A splash trap hangs from an evaporator's vapour duct by this part, and turns with it. Take heights from the part's foot.

- Foot: meets a borosilicate 3.3 bulb, 36.4 mm outside and 30.1 mm inside, flaring outward below. The connection must be vacuum-tight.
- Top: takes the duct's 24/40 ground cone, 24 mm at the mouth and 20 mm at 40 mm deep, taper 1:10. The mouth may stand up to 88 mm above the foot.
- A joint clip closes behind a rim 33 mm across.
- Load: a flask puts 8.7 N across the axis, 196.5 mm below the foot, reversing each turn.
- Full vacuum, organic solvent vapour, autoclave at 121 °C.
- Yearly need: 3,000.

To fuse to the bulb, the socket must be the same borosilicate 3.3. I tool it in the flame on the end of heavy 32 mm tube and roll the 33 mm bead at the mouth. The rest of the tube is gathered slightly into a shank, 32.5 mm outside with a 3 mm wall, flared at the foot to meet the bulb.

The taper is ground after annealing, while the piece is loose. It ends 20.5 mm above the foot, to keep it clear of the seal's flame. Below it, 2 mm of run-out leads into a 20.5 mm bore, which frees the wheel and clears the duct's tip. A 0.6 mm lead-in opens the mouth, 60.5 mm up.

The waist, 26 mm outside, takes the full bending: 8.7 × 214/1,059 = 1.8 MPa nominal. The shape changes there, so I estimate a local peak of 4.8 MPa against the 7 I allow for lasting tension in glass, still to be tested.

The model, in CadQuery:

```python
"""Socket."""

import math

import cadquery as cq

WALL = 2
BLEND = 2
OVERRUN = 1  # of a room past an open end
JOINT_D = 24
JOINT_L = 40
TAPER = 1 / 10  # on the diameter
JOINT_SMALL_D = JOINT_D - TAPER * JOINT_L
LEAD_IN = 0.6
BULB_D = 66
BULB_R = BULB_D / 2
SEAM_Z = 28.5  # from the bulb's centre up to this part's foot, where the seal lies
SHANK_D = 32.5
SHANK_WALL = 3
SHANK_BLEND = 12  # into the bulb
SHANK_SHOULDER_Z = 14.5
SHANK_SHOULDER_R = 7
SHOULDER_DROP = 1  # of that shoulder inside, for a full wall
WAIST_Z = 17.5
WAIST_D = 26
WAIST_BORE_D = 20.5  # clears the tip of the vapour duct
RUN_OUT = 2  # for the grinding wheel, past the taper's small end
SOCKET_L = 60.5
SOCKET_D = 29
BEAD_D = 33
BEAD_R = 3


def corner(r, z):
    """The corner of a sketch that lies nearest to radius r and height z."""
    return cq.NearestToPointSelector((r, z, 0))


def flare(ball_r, shank_r, foot):
    """Start, middle and end of the arc that blends a shank into the ball, from the height foot up."""
    centre_r = shank_r + SHANK_BLEND
    top = math.sqrt((ball_r + SHANK_BLEND) ** 2 - centre_r**2) - SEAM_Z
    return [(centre_r - math.sqrt(SHANK_BLEND**2 - (z - top) ** 2), z) for z in (foot, (foot + top) / 2, top)]


def socket_outside():
    """The shank, flared to the bulb; its shoulder and waist; the socket's wall, with a rim bead for a joint clip."""
    shank_r, waist_r, bead_z = SHANK_D / 2, WAIST_D / 2, SOCKET_L - BEAD_R
    start, middle, end = flare(BULB_R, shank_r, 0)

    # where the leaning wall meets the bead
    bead_centre_r = BEAD_D / 2 - BEAD_R
    lean = (SOCKET_D / 2 - waist_r) / (bead_z - WAIST_Z)
    inset = SOCKET_D / 2 - bead_centre_r
    drop = (lean * inset + math.sqrt(BEAD_R**2 * (1 + lean**2) - inset**2)) / (1 + lean**2)

    outline = (
        cq.Workplane()
        .lineTo(*start)
        .threePointArc(middle, end)
        .lineTo(shank_r, SHANK_SHOULDER_Z)
        .lineTo(waist_r, WAIST_Z)
        .lineTo(SOCKET_D / 2 - lean * drop, bead_z - drop)
        .threePointArc((BEAD_D / 2, bead_z), (bead_centre_r, SOCKET_L))
        .lineTo(0, SOCKET_L)
        .close()
    )
    return (
        cq.Sketch()
        .face(outline.val())
        .vertices(corner(shank_r, SHANK_SHOULDER_Z))
        .fillet(SHANK_SHOULDER_R)
        .reset()
        .vertices(corner(waist_r, WAIST_Z))
        .fillet(BLEND)
        .reset()
        .vertices(corner(SOCKET_D / 2, bead_z - BEAD_R))
        .fillet(BLEND)
        .reset()
    )


def socket_room(stock=0):
    """The 24/40 socket, with a lead-in at its mouth and a run-out in the waist. Stock for grinding lies on the taper only."""
    bore_r, waist_r, mouth_r, bevel = SHANK_D / 2 - SHANK_WALL, WAIST_BORE_D / 2, JOINT_D / 2 - stock, LEAD_IN + stock
    shoulder_z, waist_z, small_z, top = SHANK_SHOULDER_Z - SHOULDER_DROP, WAIST_Z - SHOULDER_DROP, SOCKET_L - JOINT_L, SOCKET_L + OVERRUN
    start, middle, end = flare(BULB_R - WALL, bore_r, -OVERRUN)
    outline = (
        cq.Workplane()
        .moveTo(0, -OVERRUN)
        .lineTo(*start)
        .threePointArc(middle, end)
        .lineTo(bore_r, shoulder_z)
        .lineTo(waist_r, waist_z)
        .lineTo(waist_r, small_z - RUN_OUT)
        .lineTo(JOINT_SMALL_D / 2 - stock, small_z)
        .lineTo(mouth_r - bevel * TAPER / 2, SOCKET_L - bevel)
        .lineTo(mouth_r + bevel + OVERRUN, top)
        .lineTo(0, top)
        .close()
    )
    return (
        cq.Sketch()
        .face(outline.val())
        .vertices(corner(bore_r, shoulder_z))
        .fillet(SHANK_SHOULDER_R - SHOULDER_DROP)
        .reset()
        .vertices(corner(waist_r, waist_z))
        .fillet(BLEND + SHOULDER_DROP)
        .reset()
    )


outside = cq.Workplane("XZ").placeSketch(socket_outside()).revolve(360, (0, 0), (0, 1))
room = cq.Workplane("XZ").placeSketch(socket_room()).revolve(360, (0, 0), (0, 1))

result = outside.cut(room)
```
